- Closes the cell bay in the back of a toy robot. A child or parent opens it without tools. It is the main feature of the back and should look like a spaceman's gear.
- Datum: the bay's floor, on its centre line, at the inner face of the bottom wall.
- Bay: 30.6 mm wide and 62.1 high inside, with side and top walls 1.7 thick and a bottom wall of 2.4. Their rim stands 15.3 above the floor up to a height of 24.9, and 7.5 above it from there on.
- Two AA cells stand side by side, axes 7.5 each side of the centre and 7.5 above the floor, up to 14.5 across.
- The floor is 1.6 thick. It has two windows 5.4 wide, at heights −0.1 to 2.3 and 59.8 to 62.2.
- The bottom wall's rim has a fingernail notch 11 wide and 3 deep.
- Load: 46 g of cells in a drop; indoor use.
- 100,000 a year.

The rim has two levels, so the door has two forms: a flat panel over the high lower part, and two half-round tanks over the cells where the rim is low. The tanks' 9.2 mm outer radius less a 1.6 wall leaves 7.6, which clears a 14.5 cell.

It is moulded in ABS, which is tough enough for spring latches. One latch at each end reaches through a window and hooks under the floor with a 0.8 barb. The upper barb is square and comes free as the door swings. The lower has a 50° ramp, so a nail in the notch releases it; I estimate 5.2 N, and a hard drop is to be tested.

The lower latch is about 17 long and up to 1.9 thick. Bending it 0.75, for the barb to pass the bottom wall, strains it 1.5 × 1.9 × 0.75 / 17.3² = 0.71 %, which ABS stands repeatedly. Both latches narrow toward the barb by 3° a side, because the mould halves shut beside them.

The model, in build123d:

```python
"""Battery door.

It is drawn as if the robot's back faced forward, to -y. Depths run that way from the seam of the robot's shells, the plane y = 0, and z runs up from the ground.
The brief's datum lies at (0, -23.5, 63.6)."""

import math
from functools import cache
from build123d import *

WALL = 1.6
DRAFT = 1.0
SHUT_OFF = 3  # the lean of an opening's edge, where the halves of a mould shut on each other
BACK_DEPTH = 23.5
CELL_X = 7.5
CELL_DEPTH = 31
BAY_X, BAY_Z, BAY_STEP_Z, BAY_DEPTH = 15.3, (63.6, 125.7), 88.5, 38.8
BAY_WALL, TANK_R, TANK_TOP, TANK_STRAP_Z = 1.7, 9.2, 127.3, 106.7
PACK_BOX = (-7.3, 7.3, 97.5, 124, 41.4)
PACK_GRILLE, PACK_KEYS = (7, 1.5), (5, 3, 1.9)  # counts and pitch
THUMB_RING = (6, 69.5, 79, 1.3)  # half width, bottom, top, width of its bead
CHEVRON = [(0, 72), (3.2, 74.4), (3.2, 75.7), (0, 73.3), (-3.2, 75.7), (-3.2, 74.4)]
LATCH_WIDTH = 6
LATCH_THICK = (1.1, 2.1)
LATCH_BARB = 0.8
LATCH_RAMP = 50
SIDE = Plane((0, 0, 0), x_dir=(0, -1, 0), z_dir=(-1, 0, 0))  # u = depth ahead of the seam, v = z


def outline(corners, inset=0):
    """A sketch through the corners, with its sides moved in by inset."""
    spots = [Vector(*c[:2]) for c in corners]
    radii = [c[2] if len(c) > 2 else 0 for c in corners]
    if sum(a.cross(b).Z for a, b in zip(spots, spots[1:] + spots[:1])) < 0:
        spots, radii = spots[::-1], radii[::-1]
    moved = []
    for before, spot, after, r in zip(spots[-1:] + spots[:-1], spots, spots[1:] + spots[:1], radii):
        a, b = (Vector(-way.Y, way.X).normalized() for way in (spot - before, after - spot))
        moved.append((spot + (a + b) * (inset / (1 + a.dot(b))), r - math.copysign(1, a.cross(b).Z) * inset if r else 0))
    with BuildSketch() as sketch:
        Polygon(*[spot for spot, _ in moved], align=None)
        for spot, r in moved:
            if r > 0.25:
                fillet(sketch.vertices().sort_by_distance(spot)[0], r)
    return sketch.sketch


def oblong(u0, u1, v0, v1, r=0):
    return [(u0, v0, r), (u1, v0, r), (u1, v1, r), (u0, v1, r)]


def prism(plane, profile, height, inset=0, edge=0, taper=DRAFT):
    """A drafted extrusion from the plane, with its top edge rounded."""
    with BuildPart() as part:
        extrude(outline(profile, inset) if isinstance(profile, list) else profile, height)
        if taper:
            draft(part.faces().filter_by(lambda f: abs(f.normal_at().Z) < 0.1), Plane.XY, taper)
        if edge:
            fillet(part.faces().sort_by(Axis.Z)[-1].edges(), edge)
    return plane * part.part


def through(plane, corners, inset=0, reach=70):
    """A straight extrusion to both sides of the plane."""
    return prism(plane.offset(-reach), corners, 2 * reach, inset, taper=0)


def turned(plane, corners, inset=0, arc=360):
    """A revolve of the corners (radius, height) about the plane's normal."""
    with BuildPart() as part:
        revolve(Plane.XZ * outline(corners, inset), Axis.Z, arc)
    return plane * part.part


def ahead(depth, way=1):
    """The plane at a depth ahead of the seam, looking forward or (way -1, u = -x) back."""
    return Plane((0, -depth, 0), x_dir=(way, 0, 0), z_dir=(0, -way, 0))


def cut(*solids):
    add(list(solids), mode=Mode.SUBTRACT)


def common(first, *others):
    with BuildPart() as part:
        add(first)
        for other in others:
            add(other, mode=Mode.INTERSECT)
    return part.part


@cache
def pack_form(inset=0):
    """Two air tanks over the cells, with a box between them."""
    r, low = TANK_R - inset, BAY_STEP_Z + 0.2 - 2 * inset
    with BuildPart() as part:
        for x in (-CELL_X, CELL_X):
            add(turned(Plane((x, -CELL_DEPTH, 0), x_dir=(-1, 0, 0), z_dir=(0, 0, 1)),
                       [(0, low + 0.6), (r, low + 0.6), (r, TANK_TOP - inset - 0.5, 4.2 - inset), (0, TANK_TOP - inset)], arc=180))
        add(prism(ahead(CELL_DEPTH), oblong(-CELL_X, CELL_X, BAY_STEP_Z + 1 - 2 * inset, TANK_TOP - 0.3 - inset), 5 - inset))
        add(prism(ahead(CELL_DEPTH), oblong(*PACK_BOX[:4]), PACK_BOX[4] - CELL_DEPTH - inset, inset, edge=0 if inset else 0.6))
    return part.part


def barb(way):
    """Depths of a barb's foot and crest. The lower one has a ramp that lets go at 5.2 N; the upper one is square, and comes free as the door swings."""
    foot = BACK_DEPTH - WALL + (0.1 if way < 0 else -0.1)
    return foot, foot - (LATCH_BARB / math.tan(math.radians(LATCH_RAMP)) if way < 0 else 0)


def latch_root(way):
    return BAY_DEPTH + 0.5 if way < 0 else CELL_DEPTH + 4.8


def latch_sides(z, way):
    """A latch and the notch in front of it narrow together toward the barb."""
    half = LATCH_WIDTH / 2 + (45 - latch_root(way)) * math.tan(math.radians(SHUT_OFF))
    return prism(ahead(45, -1), oblong(-half, half, z - 6, z + 6), 30, taper=SHUT_OFF)


def latch(z, way):
    """A spring arm from the door through the bay's floor; its barb points down (way -1) or up."""
    foot, crest = barb(way)
    root, tip = latch_root(way), crest - 2.2
    corners = [(root, 0.2), (foot, 0.2), (crest, LATCH_BARB), (crest - 0.3, LATCH_BARB), (tip, -0.3), (tip, -LATCH_THICK[0]), (root, -LATCH_THICK[1])]
    return common(through(SIDE, [(d, z + way * h) for d, h in corners]), latch_sides(z, way))


def latch_window(z, way):
    """A notch in the door's edge, in front of a barb."""
    foot, crest = barb(way)
    corners = [(crest, LATCH_BARB), (foot, 0), (45, -0.25), (45, 6), (crest, 6)]
    return common(through(SIDE, [(d, z + way * h) for d, h in corners]), latch_sides(z, way))


LATCHES = [(BAY_Z[0] + 0.05, -1), (BAY_Z[1] - 0.05, 1)]


def door_step():
    """The room under the door's flat panel, which the walls of the bay fill."""
    step = BAY_STEP_Z + 0.1
    return through(SIDE, [(20, 40), (BAY_DEPTH, 40), (BAY_DEPTH, step), (20, step + (BAY_DEPTH - 20) * math.tan(math.radians(SHUT_OFF)))])


outer, face = BAY_X + BAY_WALL - 0.2, BAY_DEPTH + WALL
z0, z1, depth = PACK_BOX[2:]
*keys, key_pitch = PACK_KEYS
ring = oblong(-THUMB_RING[0], *THUMB_RING[:3], 3.6)
with BuildPart() as part:
    add(pack_form())
    add(prism(ahead(CELL_DEPTH), oblong(-outer, outer, BAY_STEP_Z - 0.5, BAY_STEP_Z + 2.2), face - CELL_DEPTH))
    for x in (-CELL_X, CELL_X):  # strap and valves of the tanks
        tank = Plane((x, -CELL_DEPTH, 0), x_dir=(-1, 0, 0), z_dir=(0, 0, 1))
        add(turned(tank, [(r, TANK_STRAP_Z + z) for r, z in ((0, -1.4), (TANK_R - 0.3, -1.2), (TANK_R + 0.6, -0.9), (TANK_R + 0.6, 0.9), (TANK_R - 0.3, 1.2), (0, 1.4))], arc=180))
        add(turned(tank, [(0, TANK_TOP - 1), (4.8, TANK_TOP - 1), (4.6, TANK_TOP + 0.8), (2.4, TANK_TOP + 1.2), (2.2, TANK_TOP + 2.4), (0, TANK_TOP + 2.7)], arc=180))
    cut(pack_form(WALL), door_step())
    add(prism(ahead(BAY_DEPTH), oblong(-outer, outer, BAY_Z[0] - 0.6, BAY_STEP_Z + 0.6), WALL, taper=0))
    with GridLocations(PACK_GRILLE[1], 0, PACK_GRILLE[0], 1):
        add(prism(ahead(depth), oblong(-0.45, 0.45, z1 - 10.5, z1 - 1.5), 0.5, taper=10))
    add(prism(ahead(depth), oblong(-4.4, 4.4, z0 + 7.5, z1 - 12), 1.2, taper=25))
    with Locations(ahead(depth).shift_origin((0, -depth, z0 + 4.1))), GridLocations(key_pitch, key_pitch, *keys):
        add(prism(Plane.XY, oblong(-0.55, 0.55, -0.55, 0.55), 0.4, taper=10))
    add(prism(ahead(face), ring, 0.7, taper=10))
    cut(prism(ahead(face), ring, 1, THUMB_RING[3], taper=0))
    add(prism(ahead(face), CHEVRON, 0.4, taper=10))
    add([latch(*at) for at in LATCHES])
    cut(*[latch_window(*at) for at in LATCHES])

result = part.part
```
